People are carried up stairs in their own wheelchair, leaning back by up to 42°, and this pad supports the head. It is glued to the front of a steel plate, 88 mm high, with a flat middle 76 mm wide and a 58 mm wing on each side, bent 27° forward. The plate's edges must be covered by at least 10 mm. A head rests with 33 N, or 100 N in a jolt, and may lean to either side. The surface is wiped with disinfectant between passengers. 400 pads a year.

The pad has to be soft, hold the head from rolling and wipe clean. Self-skinning foam poured into a shut mould gives a closed skin without a sewn cover, and a simple mould is enough for 400 a year.

The front is hollowed to a radius of 160 mm, so the sides stand about 30 mm further forward than the middle and steady a leaning head. The back follows the plate's flat and wings, so the pad centres itself sideways for gluing. Nothing sets its height: it is measured as the pad is glued, to stand 12 mm past the plate above and below, within 2 mm, so that at least 10 mm of cover is left. In the middle it is 36 mm thick.

At 208 × 112 mm it reaches 12 mm past the plate above and below and about 14 mm at the sides. The side corners are rounded to 7 mm and the upper and lower edges to 3.5 mm, which is kinder to the neck and leaves no sharp edge for the skin to tear at.

The model, in CadQuery:

```python
"""Headrest pad."""

from math import cos, radians, sin, tan
import cadquery as cq


def polar(r, angle, about=(0, 0)):
    return (about[0] + r * cos(radians(angle)), about[1] + r * sin(radians(angle)))


REST_H = 112
REST_W = 208
REST_BACK = 24
REST_FLAT = 38
REST_WING = 27
REST_T = 2
REST_FRONT = -14
REST_TIP = -46

# The back of the pad lies against the front of the headrest plate, REST_T from its back.
reach = (REST_W / 2 + 1 - REST_FLAT) / cos(radians(REST_WING))
a = polar(REST_T, -90 - REST_WING, polar(reach, -REST_WING, (REST_FLAT, REST_BACK)))
bend = (REST_FLAT - REST_T * tan(radians(REST_WING / 2)), REST_BACK - REST_T)
tip = REST_W / 2 - 3

pad = (
    cq.Workplane("XY")
    .moveTo(*a)
    .lineTo(*bend)
    .lineTo(-bend[0], bend[1])
    .lineTo(-a[0], a[1])
    .lineTo(-tip, REST_TIP - 4)
    .threePointArc((0, REST_FRONT), (tip, REST_TIP - 4))
    .close()
    .extrude(REST_H / 2, both=True)
)
pad = pad.edges("|Z").filter(lambda e: abs(e.Center().x) < REST_FLAT).fillet(6 - REST_T)
pad = pad.edges("|Z").filter(lambda e: abs(e.Center().x) > tip - 1).fillet(7)
pad = pad.edges().filter(lambda e: abs(e.Center().z) > REST_H / 2 - 0.1).fillet(3.5)

result = pad
```
